A pallet cart's deck is an open welded frame. Three of these parts cross it and carry the pallet's middle.

- They span between two lengthwise bearers, 50 mm square stainless tubes whose facing sides are 700 mm apart.
- They lie across the cart's middle and 330 mm either side of it.
- Their tops are level with the bearers' tops, because the pallet rests on both.
- The pallet's underside has four windows, 256 mm square, their centres 225 mm from its two middle lines. They lie over the outer two beams, which the pallet therefore touches only along the middle 194 mm of the span.
- The outer two each carry two welded locating pegs, 30 mm across, 330 mm from the middle of the span.
- Payload is 1,000 kg. Assume that an uneven pallet rests on these three alone, and that bumps double the load.
- Rain and washing; 30 a year.

The worst case puts 3.27 kN on each beam. On the outer two it bears on the middle 194 mm alone, which bends them most: 3,270 x (700 / 4 - 194 / 8) = 493,000 N mm, or 493 N m. A 50 mm square tube with a 3 mm wall has a section modulus of about 7,900 mm³. That gives 62 MPa at rest and 125 MPa over a bump, against a yield of about 210 MPa for 304.

The 50 mm side matches the bearers, so tops and undersides line up and the square-cut ends can be welded all round. It also gives the 30 mm pegs a flat seat with room for their beads. 304 welds to the bearers and needs no paint where pallets scrape.

Each beam is sawn square to 700 mm. Its ends are shut by welding, so a 3 mm vent in the middle of the lower wall lets the hot air out. It faces down, away from rain but in the tensioned wall, so fatigue there is to be tested.

CAD program (CadQuery, mm):

```python
"""Deck beam."""

import cadquery as cq

HEAVY_TUBE = (50, 3, 5)
TUBE = HEAVY_TUBE[0]
RAIL_X = 375
BEAM_L = 2 * RAIL_X - TUBE
VENT_D = 3


def sawn_tube(section, length):
    """Square tube along X."""
    side, wall, corner = section
    bore = (
        cq.Workplane("XY")
        .box(length, side - 2 * wall, side - 2 * wall)
        .edges("|X")
        .fillet(corner - wall)
    )
    return cq.Workplane("XY").box(length, side, side).edges("|X").fillet(corner).cut(bore)


tube = sawn_tube(HEAVY_TUBE, BEAM_L)
vent = cq.Workplane("XY").circle(VENT_D / 2).extrude(-TUBE)

result = tube.cut(vent)
```
